The neck of a robot's welding torch leads 180 A at 60% duty, shielding gas and a 4 mm wire liner to the contact tip. It plugs into a brass body with a 14.04 mm seat, 34 mm deep; take the seat's floor as zero. In the floor, an O-ring of 2 mm cord in a recess 11 mm across seals the gas against the neck's end. On one side of the seat, a 4 mm dowel at 5 mm reaches to 5.6 mm from the axis, and M6 set screws press at 15 and 27 mm. The neck's far end must lie 283 mm forward and 22 mm off the axis, square to the dowel's side (to the right, seen from the seat with the dowel on top), and point 35° away from the axis. The contact tip has an M10 thread, 10 mm long, and adds 31 mm. Operators bump it with perhaps 50 N. A worn or bent neck must be quick to replace, at the same angle. 800 are built in a year, plus spares.

Current and gas share one path if the neck is a copper tube. At 14 mm outside and 8 mm inside, the section is 104 mm². At 180 A that is 1.7 A/mm², and the neck's own resistance makes less than 2 W. The liner leaves 38 mm² for the gas.

The tube runs straight for 230 mm, bends once through 35° at a radius of 70 mm, five times its diameter, and ends 16 mm later. The end is tapped M10, 13 mm deep.

A bump of 50 N acts 275 mm from the seat's mouth, which gives 13.8 N m and 57 MPa. Soft copper can yield at that, so the tube must be half-hard, which bears at least 150 MPa, and must not be annealed for the bend. A much harder crash will bend the copper, and then the neck is the piece to replace.

For that, a keyway 1.5 mm deep, open at the end, slides over the dowel and sets the angle. It leaves 1.5 mm of the wall for the O-ring to seal on. A flat 0.6 mm deep takes both set screws, so their marks don't jam the tube in its seat. Both are milled with the bend lying flat in the jaws.

The model, in CadQuery:

```python
"""Torch neck."""

import math
import cadquery as cq

DOWEL = 4
DOWEL_PLAY = 0.03
DOWEL_SLIP = DOWEL + DOWEL_PLAY
NECK_STRAIGHT = 230
NECK_R = 70
NECK_BEND = 35
NECK_END = 16
NECK_D = 14
NECK_WALL = 3
NECK_KEY = 5
NECK_SCREWS = (15, 27)
NECK_THREAD = 13


def polar(r, angle, at=(0, 0)):
    return (at[0] + r * math.cos(math.radians(angle)), at[1] + r * math.sin(math.radians(angle)))


NECK_FLAT, NECK_KEYWAY = NECK_D / 2 - 0.6, NECK_D / 2 - 1.5
BEND_CENTRE = (-NECK_R, NECK_STRAIGHT)
BEND_END = polar(NECK_R, NECK_BEND, BEND_CENTRE)
NECK_TIP = cq.Plane(
    origin=(0, *polar(NECK_END, NECK_BEND + 90, BEND_END)),
    xDir=(1, 0, 0),
    normal=(0, *polar(1, NECK_BEND + 90)),
)

# A tube along the neck's line
path = (
    cq.Workplane("YZ")
    .lineTo(0, NECK_STRAIGHT)
    .threePointArc(polar(NECK_R, NECK_BEND / 2, BEND_CENTRE), BEND_END)
    .polarLine(NECK_END, NECK_BEND + 90)
)
neck = cq.Workplane("XY").circle(NECK_D / 2).circle(NECK_D / 2 - NECK_WALL).sweep(path)

thread = cq.Workplane(NECK_TIP).circle(10 / 2).extrude(-NECK_THREAD)

# keyway, from (0, -3) to (0, NECK_KEY + 1)
keyway = (
    cq.Workplane("YZ", origin=(-NECK_D / 2, 0, 0))
    .center(0, (NECK_KEY + 1 - 3) / 2)
    .slot2D(NECK_KEY + 1 + 3 + DOWEL_SLIP, DOWEL_SLIP, 90)
    .extrude(NECK_D / 2 - NECK_KEYWAY)
)

# flat
flat = (
    cq.Workplane("YZ", origin=(-NECK_D / 2, 0, 0))
    .center(0, sum(NECK_SCREWS) / 2)
    .rect(12, NECK_SCREWS[1] - NECK_SCREWS[0] + 8)
    .extrude(NECK_D / 2 - NECK_FLAT)
)

result = neck.cut(thread).cut(keyway).cut(flat)
```
